Two of these clamp a drone's leg to its skid. The skid is a 16 mm tube, and the leg, a 20 mm tube square to it in the same plane, ends 8 mm above the skid's axis; each tube has a 0.6 mm wall and a 4 mm cross hole through both sides, square to that plane, the skid at the crossing and the leg 24 mm above the skid's axis, to keep it from turning or slipping. A hard landing can put 94 N on the skid's end, 152 mm from the leg, on grass or gravel, and the leg leans 30° sideways over ground 10.5 mm below the skid's axis. At 6,000 halves a year one tool should serve both sides, with M2.5 screws and nuts.

One tool for both sides means a half that fits itself when turned about the leg. I mould it in PA6-GF30, and its two hexagonal pockets take either a screw head or a nut.

The landing gives 94 × 152 = 14.3 N m at the joint. As the leg leans 30°, 14.3 × cos 30° = 12.4 N m of this bends the joint and 14.3 × sin 30° = 7.1 N m twists it about the leg. The leg is gripped over only about 19 mm, from the bosses to the top wall, which makes a couple of about 650 N. On the 1.6 mm rib between the bosses, thinner than the 2.4 mm top wall, and the tube's 20 mm that is 20 MPa, to be confirmed by a drop test.

The pegs can't hold the twist alone. On the leg's two pegs, 20 mm apart, it would put 355 N each, or 156 MPa where the 0.6 mm tube wall bears on a 3.8 mm peg, and damp PA6-GF30 breaks at about 110 MPa. The screws' grip must take at least 2.1 N m of it, which at a friction of 0.2 needs about 530 N of clamping on the leg. Tightened to 0.25 N m, the two screws give about 1,000 N, part of which goes to the skid. The drop test must also show that the leg doesn't turn once the nylon has crept under the screws.

It reaches 34 mm up, which holds 26 mm of the leg. Under the skid it ends 10.2 mm from the axis, just off the ground. The halves stay 0.5 mm apart, so the screws pinch the tubes, not each other. Tapered pegs 1.5 mm high enter the tubes' holes. The body is a shell with bosses round the screws, which keeps the sections thin for moulding, and the bosses also cradle the leg's foot.

The part in CadQuery (millimetres):

```python
"""Tee half."""

import math
import cadquery as cq

SIDES = (-1, 1)  # the two ways along the skid from the leg
DRAFT = 1
M25_HOLE = 2.8
CLAMP_GAP = 0.5  # between clamp halves, so that their screws tighten on the tube
PEG_D = 3.8
PEG_H = 1.5
M25_POCKET = 5.2
LEG_D = 20
LEG_FOOT = 8
SKID_D = 16
TEE_W, TEE_TOP_W, TEE_H, TEE_SHOULDER, TEE_T, TEE_R, TEE_NOTCH = 39, 25, 34, 17, 12.5, 10.2, 12
TEE_SCREW_X, TEE_SCREW_Y, TEE_SCREW_Z, TEE_PEG_Y = 14, 14, 3.5, 24
TEE_WALL, TEE_BOSS_D, TEE_RIB = 2.4, 8.6, 1.6


def around(r, angle, centre=(0, 0)):
    return (centre[0] + r * math.cos(math.radians(angle)), centre[1] + r * math.sin(math.radians(angle)))


def lean(height, angle=DRAFT):
    return height * math.tan(math.radians(angle))


def tee_body(wall=0.0):
    """Half a T-joint's faceted block, or the room in it: x along the skid, y up the leg."""
    split, face = CLAMP_GAP / 2 - wall, TEE_T - 1.15 * wall
    sections = []
    for y, half, facet in ((-TEE_R - 1, TEE_W / 2, 2.5), (TEE_SHOULDER, TEE_W / 2, 2.5), (TEE_H, TEE_TOP_W / 2, 5)):
        side = [(half - wall, split), (half - wall - lean(face - facet - split, 2), face - facet), (half - wall - facet, face)]
        outline = side + [(-x, z) for x, z in side[::-1]]
        sections.append(cq.Wire.makePolygon([cq.Vector(x, y, z) for x, z in outline], close=True))
    block = cq.Workplane(obj=cq.Solid.makeLoft(sections, True))

    r, top = TEE_R - 1.2 * wall, TEE_H - wall - 0.1
    belly_end = around(r, 100)
    profile = (
        cq.Workplane("YZ")
        .moveTo(-r, 0)
        .threePointArc(around(r, 140), belly_end)
        .lineTo(top - lean(TEE_T), belly_end[1] + lean(top, 10))
        .lineTo(top + 0.1, -3)
        .lineTo(-r, -3)
        .close()
        .extrude(TEE_W, both=True)
    )
    return block.intersect(profile)


def tee_openings():
    """The pockets for screw heads or nuts, and the notch under the skid."""
    openings = (
        cq.Workplane("XY")
        .polyline([
            (-TEE_NOTCH / 2, -TEE_R - 1),
            (TEE_NOTCH / 2, -TEE_R - 1),
            (TEE_NOTCH / 2, -SKID_D / 2),
            (1, -4),
            (-1, -4),
            (-TEE_NOTCH / 2, -SKID_D / 2),
        ])
        .close()
        .extrude(TEE_T, taper=-DRAFT)
    )
    corner_r = M25_POCKET / 2 / math.cos(math.radians(30))
    for s in SIDES:
        corners = [around(corner_r, 30 + 60 * i, (s * TEE_SCREW_X, TEE_SCREW_Y)) for i in range(6)]
        pocket = (
            cq.Workplane("XY", origin=(0, 0, TEE_SCREW_Z))
            .polyline(corners)
            .close()
            .extrude(TEE_T, taper=-DRAFT)
        )
        openings = openings.union(pocket)
    return openings


screws = [(s * TEE_SCREW_X, TEE_SCREW_Y) for s in SIDES]

# the screw bosses, which also cradle the leg's foot
rib = (
    cq.Workplane("XY", origin=(0, 0, CLAMP_GAP / 2))
    .center(0, TEE_SCREW_Y)
    .rect(2 * TEE_SCREW_X, TEE_RIB)
    .extrude(TEE_T, taper=-DRAFT)
)
web = (
    cq.Workplane("XY", origin=(0, 0, CLAMP_GAP / 2))
    .pushPoints([(1.3 * x, y) for x, y in screws])
    .slot2D(0.6 * TEE_SCREW_X + TEE_BOSS_D, TEE_BOSS_D)
    .extrude(TEE_T, taper=-DRAFT)
    .union(rib)
    .intersect(tee_body(TEE_WALL / 2))
)

skid = cq.Workplane("YZ").circle(SKID_D / 2).extrude(TEE_W, both=True)
leg_end = (
    cq.Workplane("XZ", origin=(0, LEG_FOOT - 0.3, 0))
    .transformed(rotate=(2, 0, 0))
    .circle(LEG_D / 2)
    .val()
)
leg = cq.Workplane(obj=cq.Solid.extrudeLinear(leg_end, [], cq.Vector(0, TEE_H, 0)))

tee = tee_body().cut(tee_body(TEE_WALL)).union(web).cut(skid).cut(leg)
for y, z in ((0, SKID_D / 2 - PEG_H), (TEE_PEG_Y, LEG_D / 2 - PEG_H)):
    peg = cq.Solid.makeCone(PEG_D / 2 - lean(PEG_H), PEG_D / 2 + lean(PEG_H), 2 * PEG_H, pnt=cq.Vector(0, y, z))
    tee = tee.union(cq.Workplane(obj=peg))
tee = tee.cut(tee_openings())
tee = tee.cut(cq.Workplane("XY").pushPoints(screws).circle(M25_HOLE / 2).extrude(2 * TEE_T))

result = tee
```
